If the steering control fails, something solid has to catch the wheel carrier before its cables are torn. Software stops it at 95°; the hard stop must act between 97° and 100°, each way.

Datum is the underside of the fixed steel bearing plate, 25 mm thick, above the wheel. The plate has a 20 mm through hole for each stop, 210 mm from the steering axis and 36.4° to either side of straight outwards. Its outer edge is straight, 198 mm from the axis. The turning carrier plate lies 48 to 88 mm below the datum. Its straight flank, 130 mm from the steering axis, is what hits. Its round part has a radius of 180 mm, gear teeth reach 184 mm, 6 to 44 mm below the datum, and both must pass freely. The tyre turns 94 mm below the datum.

The drive can press with 3,300 N m. Wet and dirt. 96 a year.

The stop is a round post hanging from the bearing plate, turned from S355 bar. Being round, it needs no alignment when it is welded in.

A diameter of 40 mm makes contact when the flank's line is 150 mm from the post's centre, which is at 98°. The post clears the gear teeth by 6 mm and the carrier's round part by 10 mm.

It reaches 85 mm down, so it meets 37 of the carrier plate's 40 mm and stays 9 mm above the tyre.

The force's line passes 147 mm from the steering axis, so the force is 3,300 / 0.147 = 22.4 kN. It acts 66.5 mm below the plate: 22,400 x 66.5 / 6,283 = 237 MPa at the root, against a yield of 345 MPa for 40 mm bar. A hit at speed adds to that and has to be tested.

The 19.6 mm spigot only locates the post; the weld round the 40 mm shoulder takes the bending. It must be a fillet of 8 mm leg all round: with its throat of 5.6 mm it bears 22,400 x 66.5 / (π x 20² x 5.6) = 212 MPa, against about 240 MPa allowed for a fillet on S355. It clears the gear teeth by 2.8 mm and ends 1 mm short of the plate's outer edge, so it can't be made larger there. The spigot ends 5 mm below the plate's top, which leaves room for a weld there too.

The part in CadQuery (millimetres):

```python
"""Steering stop. z is the height above the ground: the datum, the bearing plate's underside, is at z = 500, and the post hangs down from it."""

import cadquery as cq

PAD_T = 25
CARRIER_Z = 412
CARRIER_T = 40
WELD_PLAY = 0.4
SEAT = 2  # depth of the milled seats in carrier plate and bearing plate, which centre the slewing ring between them
RING_Z = CARRIER_Z + CARRIER_T - SEAT
RING_H = 52
PAD_Z = RING_Z + RING_H - SEAT
PAD_TOP = PAD_Z + PAD_T
STOP_D = 40
STOP_HOLE = 20
LEAD_IN = 1

post = (
    cq.Workplane("XY", origin=(0, 0, CARRIER_Z + 3))
    .circle(STOP_D / 2)
    .extrude(PAD_Z - (CARRIER_Z + 3))
    .edges("%CIRCLE")
    .chamfer(LEAD_IN)
)

result = (
    post.faces(">Z")
    .workplane()
    .circle((STOP_HOLE - WELD_PLAY) / 2)
    .extrude(PAD_TOP - 5 - PAD_Z)
    .faces(">Z")
    .edges()
    .chamfer(LEAD_IN)
)
```
